Purpose: to close the bay of a steered wheel on the side of a slow transport trolley, keep feet and tools out, and still let a fitter look at the tyre. One person must be able to take it off.

Positions are x from the trolley's middle and z from the floor. It lies against a flat plane formed by four tapped M8 points, at x = 510 and 1,572 mm, each at z = 120 and 539 mm. The side beam's lower edge is at z = 559 mm, the battery box beside it ends at x = 470 mm, and nothing may hang below z = 90 mm. The wheel's centre is at x = 990 mm, z = 225 mm. At full lock the tyre comes to about 20 mm behind the plane. Above the tyre, at z = 484 to 526 mm, the round guard of the steering gear comes closer: to 9 mm behind the plane, and to 2 mm when the axle rocks fully, which also brings it 28 mm lower.

There is one on each side of the trolley, 24 a year, indoors.

With the steering gear's guard as little as 2 mm behind it, the cover has no room for a formed depth, so it is a flat sheet: 1,095 x 458 mm, 3 mm thick, laser-cut from S235 and powder-coated. Any bow left in the sheet must point outward, or it can rub on the guard.

Two fields of 10 x 7 square holes, 26 mm at 36 mm pitch, lie in front of the wheel. They show the tyre and take 2.3 kg off, which leaves a little under 10 kg. A slot of 120 x 55 mm above them takes a hand for lifting the cover away. The guard is close behind the slot's upper edge, so the fingers first hook over the lower one and pull the cover out. This takes a level floor: with the axle fully rocked, the guard comes down to 6 mm above the lower edge. The holes keep out feet and most tools but would admit a finger, and the slot admits a hand. The steering motor can turn the wheel even while the trolley stands, so the trolley must be switched off at its isolator before anyone reaches in or takes the cover off.

Four 9 mm holes fit the M8 points with 0.5 mm of play all round. As the sheet is flat, it serves on the other side of the trolley when turned over. For that reason the cut edges are broken on both faces. A sheet with a bow serves only on the side where the bow points outward.

The model, in FreeCAD:

```python
"""Rear cover, drawn lying flat: x runs from the trolley's middle, y is the height over the floor, and z is the sheet's thickness."""

import FreeCAD as App
import Part
from FreeCAD import Vector

T3 = 3.04
CLEAR = {3: 3.4, 5: 5.5, 6: 6.6, 8: 9, 10: 11, 12: 13.5, 16: 17.5, 20: 22, 24: 26}
SKIRT = 100
TOP = 680
BEAM_H = 120.65
BEAM_LOW = TOP - BEAM_H
BULKHEAD_X = 490
COVER_TOP = 558
COVER_IN = 495
REAR_COVER_END = 1590
REAR_GRID_X = 968
GRID_Z = 273
GRID_HOLE = 26
GRID_PITCH = 36
GRID_COUNT = (10, 7)
GRID_OFFSET = 190
HAND_SLOT, HAND_Z = (120, 55, 15), 478
TAB = 40
SCREW_ZS = (SKIRT + TAB / 2, BEAM_LOW - TAB / 2)
REAR_TABS = [(BULKHEAD_X + TAB / 2, z) for z in SCREW_ZS]
CORNER_SCREW_X = 1572
REAR_SCREWS = REAR_TABS + [(CORNER_SCREW_X, z) for z in SCREW_ZS]
OVER = 1  # how far the cutters stand out of the sheet on each side


def rounded_box(length, width, height, radius, corner):
    """A box with its four upright edges rounded."""
    box = Part.makeBox(length, width, height, corner)
    upright = [e for e in box.Edges if abs(e.Vertexes[0].Z - e.Vertexes[1].Z) > height / 2]
    return box.makeFillet(radius, upright)


def holes(points, diameter):
    return [Part.makeCylinder(diameter / 2, T3 + 2 * OVER, Vector(x, y, -OVER)) for x, y in points]


def perforations(x):
    cutters = []
    columns, rows = GRID_COUNT
    for middle in (x - GRID_OFFSET, x + GRID_OFFSET):
        left = middle - (columns - 1) * GRID_PITCH / 2 - GRID_HOLE / 2
        low = GRID_Z - (rows - 1) * GRID_PITCH / 2 - GRID_HOLE / 2
        for i in range(columns):
            for j in range(rows):
                corner = Vector(left + i * GRID_PITCH, low + j * GRID_PITCH, -OVER)
                cutters.append(Part.makeBox(GRID_HOLE, GRID_HOLE, T3 + 2 * OVER, corner))
    length, width, radius = HAND_SLOT
    corner = Vector(x - length / 2, HAND_Z - width / 2, -OVER)
    cutters.append(rounded_box(length, width, T3 + 2 * OVER, radius, corner))
    return cutters


piece = rounded_box(REAR_COVER_END - COVER_IN, COVER_TOP - SKIRT, T3, 3, Vector(COVER_IN, SKIRT, 0))
piece = piece.cut(perforations(REAR_GRID_X) + holes(REAR_SCREWS, CLEAR[8]))

result = piece
Part.show(result)
```
